- Lets the user of a chiller read the liquid level in a clear tube behind the cabinet's right wall.
- All sizes are from the centre of the wall's slot, on the flat outer face.
- Slot: 12.5 mm wide, 98 mm high, with a cut edge that should not show.
- Tube: vertical, 6.35 mm across, on the slot's centre line.
- Lowest permitted level: 30 mm below centre, where the chiller stops. Full level: 30 mm above.
- The tank has a bore of 174.2 mm and shows the same level as the tube. Steps of about 0.1 L are wanted.
- Free wall: 61 mm below centre, 77 mm above, 90 mm to either side.
- No load except wiping. Splashes of water and glycol; the marks must outlast cleaning.
- 1,500 pieces a year.

Marks 4 mm apart give the wanted step: π / 4 × 174.2² × 4 = 95,000 mm³, or 0.095 L. Sixteen of them cover the 60 mm from lowest to full. Every fifth is longer, so the user can count in steps of about half a litre.

The scale is a frame of 30 × 105 mm round a window of 10.5 × 97 mm. The window is 1 mm narrower than the wall's slot on each side and 0.5 mm shorter at each end, so it hides the cut edge. It still shows the tube with 2 mm to spare on either side. The marks run up to the window, next to the liquid.

It is 5052 aluminium, 0.76 mm thick, cut and engraved by laser, then anodised against splashes. The marks are 0.3 mm deep, so wiping does not remove them, and 0.46 mm of metal remains beneath. The flat back is glued to the wall.

CAD program (FreeCAD, mm):

```python
"""Level scale."""

import FreeCAD as App
import Part
from FreeCAD import Vector

SCALE = (30, 105)
SCALE_SLOT = (10.5, 97)
SCALE_T = 0.76
TICKS, TICK_PITCH, TICK_W, TICK_LONG, TICK_SHORT, ENGRAVED = 16, 4, 0.45, 21.5, 15, 0.3


def ticks():
    return [((k - (TICKS - 1) / 2) * TICK_PITCH, TICK_SHORT if k % 5 else TICK_LONG) for k in range(TICKS)]


def centred_box(length, width, height, y=0, z=0):
    return Part.makeBox(length, width, height, Vector(-length / 2, y - width / 2, z))


part = centred_box(*SCALE, SCALE_T)
corners = [e for e in part.Edges if e.BoundBox.ZLength > SCALE_T / 2]
part = part.makeFillet(2, corners)
part = part.cut(centred_box(*SCALE_SLOT, SCALE_T))

part = part.cut([centred_box(length, TICK_W, ENGRAVED, y, SCALE_T - ENGRAVED) for y, length in ticks()])

result = part
Part.show(result)
```
